A takeout robot stands on a hollow steel column, and this plate closes the column across its width. It fits between two side plates whose inner faces are 90 mm apart, and stands on the base plate; the underside of the top flange is 309 mm higher. Measured from the foot's centre, one copy starts 172 mm toward the short end and the other 104 mm toward the long end. When an arm's crosswise carriage runs into its stop at the beam's far end, the column is twisted about its vertical axis by up to 2.6 kN m. The finished pedestal is painted and baked, and the hollow must not build up pressure. We need 400 a year.

The neighbours set the outline, 90 × 309 mm, so thickness and venting are what I choose. I take 10 mm S235: it is laser-cut, welds readily to the other plates and is coated with them.

The side plates' middles are 100 mm apart and the two walls' middles 276 mm. The twist therefore makes 2.6 × 10⁶ / (2 × 100 × 276 × 10) = 4.7 MPa of shear in the plate. Strength would allow thinner sheet; 10 mm gives the column stiffness and enough edge for the welds.

A 12 mm hole in the middle lets air out of the hollow during welding and baking. Across it 78 of the 90 mm remain, and the shear there is still under 6 MPa. The plate needs no bends and no machining.

CAD program (CadQuery, mm):

```python
"""Pedestal wall, drawn lying flat: x runs across the column, y is up. The origin lies in the middle of one face."""

import cadquery as cq

BASE_T = 22
PEDESTAL_W = 110
PEDESTAL_T = 10
PEDESTAL_TOP = 331

wall = (
    cq.Workplane("XY")
    .rect(PEDESTAL_W - 2 * PEDESTAL_T, PEDESTAL_TOP - BASE_T)
    .circle(6)  # vents the welded box
    .extrude(PEDESTAL_T)
)

result = wall
```
